- Leads three cables, 7, 5 and 3 mm thick, from the bed of a carton taping machine up to a flexible conduit that feeds its moving upper unit.
- Datum: the lower cable entry, 560 mm above the floor.
- The conduit starts 440 mm above the datum. Its end sleeve grips a round upright of 19 mm over 40 mm.
- The cables pass through a rubber bush at the bottom with a 13.5 mm opening.
- A steel foot plate, 70 mm high, backs the upright from 15 to 85 mm above the datum and is screwed to the bed.
- Somebody will grab it: 200 N sideways at the top.
- 200 a year.

A straight round tube suits the sleeve, the bush and the cables, so the part is sawn stock: 19.05 mm across with a 1.5 mm wall, cut to 440 mm. The 16 mm bore takes the bush with its 13.5 mm cable way. The tube is welded to the foot plate.

The hand settles the material. From the top of the foot plate to the top of the tube is 355 mm, so 200 N gives 71 N m. With a section modulus of 337 mm3 that is 211 MPa. Ordinary S235 would have only about a tenth in hand; S355 leaves a factor of 1.7 in the same size. The top then moves about 4.5 mm, which the conduit doesn't notice.

CAD program (CadQuery, mm):

```python
"""Mast."""

import cadquery as cq

MAST_D = 19.05
MAST_WALL = 1.5
MAST_Z = (560, 1000)

result = (
    cq.Workplane("XY")
    .circle(MAST_D / 2)
    .circle(MAST_D / 2 - MAST_WALL)
    .extrude(MAST_Z[1] - MAST_Z[0])
)
```
